The hinged cover of a fibre splicer has two bores in its top, each with a small spring that pushes a ceramic pin on to a fibre. This part closes the bores, backs the springs and finishes the top of the cover.

Datum: x from the centre plane, y rearward, z from the ground, mm.
- Cover top: flat at z 135.4 from y −13.5 to 33, then sloping down forward to z 122 at y −29.4; 37.7 wide at the flat.
- Bores: 4.5 across at (±6,6).
- Springs: 3.3 outside, 2.9 inside, upper ends at z 135.4, lower ends at z 126.3 on the pins' flat heads, 0.18 N each. They must stay centred in their bores.
- Behind: a finger ridge from y 31, top z 138.2. Stay below it.

It is seen on every splice, and 3,000 are needed a year.

The springs push with only 0.36 N together, so looks and a good fit decide the shape. The cap is injection-moulded in PC-ABS, painted, and bonded over its underside, save a circle 7 across over each bore, where adhesive would run in and foul the spring. No screws show.

It is a plate 2.2 thick that follows the cover's flat and its front slope. That bend locates it front to back while the adhesive sets. The top comes to z 137.6, 0.6 under the ridge, so a hand finds the ridge first.

At 34.1 wide it leaves a border of about 1.8 on each side of the cover's top. The outer edges have a 0.6 chamfer.

Two spigots point down into the bores, 2.6 across and 2.5 long, tapered by 3°. They enter the springs with 0.15 of play round them at the root. That keeps the upper end of each spring off the wall of its bore, where it would rub and change the force on the fibre. The lower end stands on the pin's flat head and can still slide 0.5 to the wall. The head's designer is asked for a spigot there too, 2.6 across and 1 high; the model is of the cap alone and doesn't have it.

Nothing on the cap locates it sideways: the spigots have 0.95 of play in the bores, and a cap set 0.45 off centre lets a spring touch the wall. So it is bonded in a fixture that sits on the cover's sides and holds it within 0.2 of the middle until the adhesive sets. That leaves at least 0.25 between the upper end of each spring and the wall.

Solid spigots would put 2.6 of plastic behind a 2.2 plate, twice the usual limit of 60%, or 1.3, and leave sink marks in the painted top. So each has a hole 1.4 across and 2.5 deep up its middle, which leaves a wall of 0.6 at the root and 0.47 at the tip.

The part in FreeCAD (millimetres):

```python
"""Cover cap."""

import math

import FreeCAD as App
import Part
from FreeCAD import Vector

TALL_DRAFT = 0.6
HUMP_Z = 135.4
CAP_T = 2.2
HUMP_SLOPE = [(-29.4, 122), (-13.5, HUMP_Z), (33, HUMP_Z), (38, 130)]
CAP_EDGE = [(14, -27.5), (17.2, -24.5), (17.2, 30.5)]
PRESSER_X = 6
FIBRE_Y = 6


def both(points):
    """Points of the right half, and their mirror images."""
    return [*points, *((-x, y) for x, y in points[::-1])]


def narrowing(height, draft):
    """How far a drafted wall leans in over a height."""
    return height * math.tan(math.radians(draft))


def hump_slope(inset):
    points = [(-29.4, 100), (38, 100), *HUMP_SLOPE[::-1], (-29.4, 100)]
    slope = Part.Face(Part.makePolygon([Vector(-30, y, z) for y, z in points]))
    if inset:
        slope = slope.makeOffset2D(-inset, 2)  # sharp corners
    return slope.extrude(Vector(60, 0, 0))


PRESSERS = both([(PRESSER_X, FIBRE_Y)])

# the corner centres, grown by the corner radius, give the rounded edge
edge = Part.makePolygon([Vector(x, y, 120) for x, y in [*both(CAP_EDGE), CAP_EDGE[0]]])
centres = Part.Face(edge).makeOffset2D(-2, 2)
bottom = centres.makeOffset2D(2).Wires[0]
top = centres.makeOffset2D(2 - narrowing(20, TALL_DRAFT)).Wires[0]
top.translate(Vector(0, 0, 20))

cap = (
    Part.makeLoft([bottom, top], True, True)
    .common(hump_slope(-CAP_T))
    .cut(hump_slope(0))
)

# the rim of the top, without the ridge across it
rim = [
    e
    for f in cap.Faces
    if f.normalAt(0, 0).z > 0.5
    for e in f.Edges
    if abs(e.CenterOfMass.x) > 1 or abs(e.CenterOfMass.y) > 20
]
cap = cap.makeChamfer(0.6, rim)

# spring spigots
spigots = [
    Part.makeCone(
        2.6 / 2,
        2.6 / 2 - narrowing(2.5, 3),
        2.5,
        Vector(x, y, HUMP_Z),
        Vector(0, 0, -1),
    )
    for x, y in PRESSERS
]

# holes up the spigots, against sink marks in the painted top
cores = [
    Part.makeCone(
        1.4 / 2,
        1.4 / 2 - narrowing(2.5, TALL_DRAFT),
        2.5,
        Vector(x, y, HUMP_Z - 2.5),
    )
    for x, y in PRESSERS
]

result = cap.fuse(spigots).cut(cores).removeSplitter()
Part.show(result)
```
